A small floor-cleaning robot drives on two wheels, and I need the tyre. It goes on an acetal hub 57 mm in diameter and 15 mm wide. A rib 0.8 mm high and about 2 mm wide runs round the middle of the hub. The axle sits 32 mm above the floor.

Measured from the wheel's mid-plane, gearbox bosses come within 8.4 mm on the inner side, and the housing wall is 9.4 mm away on the outer side. The arch above has a 34 mm radius.

Each wheel carries up to 8.1 N and can see 0.25 N·m when stalled. It must pull the robot over an 8 mm sill, run on hard floors and thin rugs, and put up with damp, grit and hair. It must never walk off sideways. We need 200,000 a year.

The axle height fixes the outside diameter at 64 mm, and the hub's width gives 15 mm. That leaves 0.9 mm to the gearbox bosses.

Grip on the sill's edge is the hard part: 8 mm under a 32 mm radius needs friction of 0.88. Plain rubber may slip there, so the tread has lugs 1.4 mm high that can catch the edge. Two rows of 20 are staggered by half a pitch, so one row bridges the other's gaps. Each lug is 6 mm long round the rim.

I choose TPU for wear, injection moulded directly over the hub, which saves fitting a loose ring. The band is 2.1 mm thick and has a groove that fills round the hub's rib. The rib stops sideways creep without glue. Stall torque puts 0.25 / 0.0285 = 8.8 N round the hub's face, and that hold has to be tested.

The model, in CadQuery:

```python
"""Tyre. Here z runs outward along the axle, from the wheel's mid-plane."""

import math

import cadquery as cq

RIB_DRAFT = 0.6
WHEEL_D = 64
WHEEL_W = 15
HUB_D = 57
LUGS = 20
SIDES = (-1, 1)  # inner and outer row of lugs

r, half, tread = HUB_D / 2, WHEEL_W / 2, WHEEL_D / 2 - 1.4
tyre = (
    cq.Workplane("XZ")
    .polyline([(r - 0.15, half), (tread - 0.15, half), (tread, 0), (tread - 0.15, -half), (r - 0.15, -half), (r, -1), (r + 0.8, -0.9), (r + 0.8, 0.9), (r, 1)])
    .close()
    .revolve(360, (0, 0, 0), (0, 1, 0))
)

corner = math.sqrt((WHEEL_D / 2) ** 2 - 3**2)
block = (
    cq.Workplane("XY")
    .moveTo(tread - 0.9, -3)
    .lineTo(corner, -3)
    .threePointArc((WHEEL_D / 2, 0), (corner, 3))
    .lineTo(tread - 0.9, 3)
    .close()
    .extrude(half, taper=RIB_DRAFT)
)
rows = {1: block, -1: block.mirror("XY")}
lugs = [
    rows[side].rotate((0, 0, 0), (0, 0, 1), 360 / LUGS * (k + (side > 0) / 2)).val()
    for k in range(LUGS)
    for side in SIDES
]

result = tyre.union(cq.Workplane("XY").newObject(lugs))
```
